- Front end of a pipe cutter's feed screw: takes the push from disc springs, passes it to a slide while turning, and draws the slide back.
- Datum: x along the screw, positive towards the slide.
- Screw: Ø6 spigot ending at x 41.5, with a Ø2.5 × 10 pin across it at x 38.3. This piece must be able to yield 1.5 mm backwards without loading the pin.
- Collar: Ø7.9 end face at x 30.6 stops it there.
- Springs: bore Ø8.2, front end at x 36.1; a shim with Ø8 bore lies among them.
- Slide: bore Ø12.2 with a thrust washer, Ø12 outside and Ø6 inside, rear face at x 44.2; then a Ø6.4 passage.
- Ø3 screw crosses the slide at x 50.2, 2.7 mm off the axis. Ø10.6 rollers at x 57.2, ±5.8.
- Push 690 N, at worst 1,800 N; pull only friction.
- 10,000 a year, greased.

Push and pull take separate paths here. The push runs from the spring seat at x 36.1 through an 11.8 mm body to a flat shoulder on the washer: 1,800 N on 67 mm² is 27 MPa; on the rear end's 10 mm² it is up to 180. The pull needs only a Ø2.1 neck, which clears the crossing screw by 0.15 mm, and a Ø5.8 head that catches behind it.

- The rear pilot is Ø7.9 and centres discs and shim. It ends at x 32.1, so it meets the collar after exactly 1.5 mm.
- The cross hole is Ø4.3 for a 2.5 mm pin. That gives 1.8 mm of movement, so the collar always stops the tip first.
- The bore is Ø6.2 on the 6 mm spigot.
- The head's end is chamfered 0.7 mm and clears the rollers.

The piece is turned from 42CrMo4 bar and cross-drilled, then hardened, tempered and blackened, since its rear end and its shoulder bear on hard steel.

The model, in FreeCAD:

```python
"""Spindle tip, drawn along Z: Z here is the brief's x, from the same origin. Floats on the spigot. Its shoulder pushes the slide; its flat head pulls the slide screw back, free of the discs' force."""

import FreeCAD as App
import Part
from FreeCAD import Vector

EDGE_BREAK = 0.4
SCREW_AT = (50.2, 2.7)
SCREW_D = 3
TIP_BORE_END = 45.4
SPIGOT_END = 41.5
SPIGOT_BORE = 6.2
FLOAT = 1.5
CROSS_PIN_X = 38.3
CROSS_PIN_D = 2.5
CROSS_HOLE = 4.3
DISC_FITTED_H = 1.4
STACK_TO = 36.1
DISCS = 4
SHIM_T = 0.5
PILOT_D, PILOT_L, PILOT_BREAK = 7.9, 0.6, 0.2  # collar and tip centre the discs, and meet before these are flat
TIP_D, TIP_NOSE_D, TIP_NECK_D, TIP_NECK_L, TIP_HEAD_L, TIP_CHAMFER, END_PLAY = 11.8, 5.8, 2.1, 3.5, 1, 0.7, 0.15
THRUST_T = 1.2
STACK_FROM = STACK_TO - DISCS * DISC_FITTED_H - SHIM_T
TIP_REAR, TIP_FLOOR, TIP_SHOULDER = STACK_FROM + PILOT_L + FLOAT, SPIGOT_END + FLOAT + 0.2, TIP_BORE_END - THRUST_T
CROSS_HOLE_X = CROSS_PIN_X + (CROSS_HOLE - CROSS_PIN_D) / 2
TIP_HEAD_FROM = SCREW_AT[0] + SCREW_D / 2 + END_PLAY
TIP_END = TIP_HEAD_FROM + TIP_HEAD_L

pilot, body, nose, neck, bore = (d / 2 for d in (PILOT_D, TIP_D, TIP_NOSE_D, TIP_NECK_D, SPIGOT_BORE))
neck_from = TIP_HEAD_FROM - TIP_NECK_L
points = [
    Vector(r, 0, z)
    for r, z in [
        (0, TIP_FLOOR), (bore, TIP_FLOOR), (bore, TIP_REAR + PILOT_BREAK), (bore + PILOT_BREAK, TIP_REAR), (pilot - PILOT_BREAK, TIP_REAR),
        (pilot, TIP_REAR + PILOT_BREAK), (pilot, STACK_TO), (body, STACK_TO), (body, TIP_SHOULDER - EDGE_BREAK), (body - EDGE_BREAK, TIP_SHOULDER),
        (nose, TIP_SHOULDER), (nose, neck_from), (neck, neck_from), (neck, TIP_HEAD_FROM), (nose, TIP_HEAD_FROM),
        (nose, TIP_END - TIP_CHAMFER), (nose - TIP_CHAMFER, TIP_END), (0, TIP_END),
    ]
]
profile = Part.Face(Part.makePolygon(points + points[:1]))
tip = profile.revolve(Vector(0, 0, 0), Vector(0, 0, 1), 360)
cross_hole = Part.makeCylinder(CROSS_HOLE / 2, 2 * TIP_D, Vector(-TIP_D, 0, CROSS_HOLE_X), Vector(1, 0, 0))

result = tip.cut(cross_hole)
Part.show(result)
```
